This cover encloses the lower half of a walking robot's body against stones and grit; one is made a year. From the middle hip axis, with y rearward, the body runs from y −122 to 210 mm between two end walls, an upper cover meets it at hip level, and the frame's floor lies 68 mm down. M3 threads sit 53 mm either side of centre at y −88, 12, 70 and 150, and 5.7 mm screw heads stand out at −100, −34, 34, 46, 110 and 186. Batteries drop out through an opening 88 mm wide from y −108 to 30, closed from below by a lid whose screws pass through this cover at y −88 and 12, nine 70 × 6 mm air slots follow every 14 mm from y 60, a 16 mm keel starts at y 208, and on the hip axis 65 mm force sensors, 80 to 90 mm out, must not be touched.

The cover carries no load from the frame, so a 2 mm skin of PA12 is enough. Printing one from powder needs no mould for the facets.

It is 332 mm long, 170 mm wide at the middle and 70 mm deep, narrowing to both ends, which stay open because the frame's walls close them. Its flat bottom lies directly on the frame's floor.

- **Sensors:** the sides cross the force sensors, so each is cut to half of a 69 mm circle. The 2 mm gap keeps the skin from carrying leg load past the sensor.
- **Seam:** the upper edge stops 0.15 mm short of hip level, so the two covers don't bind.
- **Fixing:** eight 3.4 mm holes match the threads. Twelve 6.6 mm holes let the floor's screw heads sink in, so the skin lies flat.
- **Openings:** the battery window and nine air slots repeat those above, and a notch clears the keel by 0.4 mm a side.

The slots have no filter, so fine dust can enter. Being 6 mm wide, they would also let in grit and small stones up to that size, so a stainless steel mesh with 0.5 mm openings, 90 mm wide and 138 mm long, is bonded over them and laps them by 10 mm all round. It lies in a recess 0.5 mm deep in the skin's inner face, where the frame's floor holds it down and stones can't tear it off; 1.5 mm of skin is left below it. Its 0.2 mm wire leaves half of the slots' area open to the air.

The 2 mm gaps round the sensors would let in grit too, so half a ring of soft foam, 69 mm inside, 79 mm outside and 28 mm long, is bonded to the skin's inner face behind each cut. The frame's side plates lie 56 mm from centre and that face 83 mm, so the foam is squeezed by 1 mm against the plate and stays 2 mm clear of the sensor. The upper cover has the other half of each gap. Its designer is asked for half rings of the same foam to meet these, 69 mm inside, 75 mm outside and 28 mm long, trimmed where that cover's side slopes in; they are thinner because a leg's cable passes just above.

CAD program (FreeCAD, mm):

```python
"""Belly."""

import FreeCAD as App
import Part
from FreeCAD import Vector

WAIST_Y = -155
CLEAR = {2.5: 2.9, 3: 3.4, 4: 4.5, 5: 5.5, 6: 6.6, 8: 9}


def between(x0, x1, y0, y1):
    return (x0 + x1) / 2, (y0 + y1) / 2, x1 - x0, y1 - y0


PAD_X = 33
FORCE_D = 65
HULL_FRONT, HULL_REAR, HULL_BOTTOM, DECK, SKIN = WAIST_Y + PAD_X, 210, -70, 55, 2
SIDE_X = 50
SIDE_T = 6
SIDE_MID = SIDE_X + SIDE_T / 2
HULL = [(HULL_FRONT, 62, 40, 34, 16, -63, 58, HULL_BOTTOM), (-88, 78, 58, DECK, 33, -54, 60, HULL_BOTTOM), (-60, 85, 58, DECK, 33, -50, 60, HULL_BOTTOM),
        (90, 85, 58, DECK, 33, -50, 60, HULL_BOTTOM), (152, 74, 48, 44, 24, -56, 60, HULL_BOTTOM), (HULL_REAR, 62, 49, 12, 5, -63, 58, HULL_BOTTOM)]
SEAM = 0.3
FLOOR_Y = (-100, -34, 34, 46, 110, 186)
BELLY_Y = (70, 150)
BATTERY_LID_Y = (-88, 12)
FLOOR_VENTS, VENT = [(0, 60 + 14 * k) for k in range(9)], (70, 6)
MESH, MESH_SEAT = (90, 138), 0.5  # steel mesh, 0.5 mm openings, bonded in over the slots; the depth of its recess
KEEL_T = 16
KEEL_TONGUE = 2
BAY = (-107.8, 29.8)
BATTERY = (43, 137, 38.5)
BAY_HALF = BATTERY[0] + 1
BAY_WINDOW = between(-BAY_HALF, BAY_HALF, *BAY)


def bores(at, d, z, depth):
    """Upright cylinders that go down from z."""
    return [Part.makeCylinder(d / 2, depth, Vector(x, y, z - depth)) for x, y in at]


def panels(z, height, rows, radius=0):
    """Rectangular plates on z, each given by its middle and its size."""
    plates = []
    for x, y, w, h in rows:
        plate = Part.makeBox(w, h, height, Vector(x - w / 2, y - h / 2, z))
        if radius:
            plate = plate.makeFillet(radius, [e for e in plate.Edges if e.BoundBox.ZLength > height / 2])
        plates.append(plate)
    return plates


def block(x0, x1, y0, y1, z0, z1):
    return Part.makeBox(x1 - x0, y1 - y0, z1 - z0, Vector(x0, y0, z0))


def facets(row, inset=0.0):
    """The corners (x, z) of a hull section, or of one that lies so far inside it."""
    _, half, deck_half, deck, shoulder, chine, bottom_half, bottom = row
    lean = 0.4 * inset
    right = [(bottom_half - lean, bottom + inset), (half - inset, chine + lean), (half - inset, shoulder - lean), (deck_half - lean, deck - inset)]
    return right + [(-x, z) for x, z in right[::-1]]


def faceted(rows, inset=0.0):
    sections = [[Vector(x, row[0], z) for x, z in facets(row, inset)] for row in rows]
    loft = Part.makeLoft([Part.makePolygon(s + s[:1]) for s in sections], True, True)
    # The flat bottom is one face over the whole length
    faces = [f for f in loft.Faces if f.CenterOfMass.z > HULL_BOTTOM + inset + 0.01]
    rim = [s[0] for s in sections] + [s[-1] for s in sections[::-1]]
    faces.append(Part.Face(Part.makePolygon(rim + rim[:1])))
    shell = Part.makeShell(faces)
    shell.sewShape()
    return Part.makeSolid(shell)


def hull_half(seam):
    """The hull's skin below the seam, notched for the middle hips and the rear keel."""
    skin = faceted(HULL).cut(faceted(HULL, SKIN))
    side = HULL[2][1] + 1
    skin = skin.cut(block(-side, side, HULL_FRONT - 1, HULL_REAR + 1, seam, DECK + 1))
    skin = skin.cut(Part.makeCylinder((FORCE_D + 4) / 2, 2 * side, Vector(-side, 0, 0), Vector(1, 0, 0)))
    return skin.cut(block(-KEEL_T / 2 - 0.4, KEEL_T / 2 + 0.4, HULL_REAR - KEEL_TONGUE - 0.4, HULL_REAR, HULL_BOTTOM, DECK))


# Half a ring of soft foam, 69 x 79 x 28, is bonded to the inner face behind each sensor's cut
belly = hull_half(-SEAM / 2)
belly = belly.cut(panels(HULL_BOTTOM + SKIN - MESH_SEAT, MESH_SEAT, [(*FLOOR_VENTS[4], MESH[0] + 1, MESH[1] + 1)])[0])
cuts = panels(HULL_BOTTOM, SKIN, [BAY_WINDOW, *[(x, y, *VENT) for x, y in FLOOR_VENTS]], 2.5)
cuts += bores([(s * SIDE_MID, y) for y in BELLY_Y + BATTERY_LID_Y for s in (1, -1)], CLEAR[3], HULL_BOTTOM + SKIN, SKIN)
cuts += bores([(s * SIDE_MID, y) for y in FLOOR_Y for s in (1, -1)], 6.6, HULL_BOTTOM + SKIN, SKIN)
belly = belly.cut(cuts)

result = belly
Part.show(result)
```
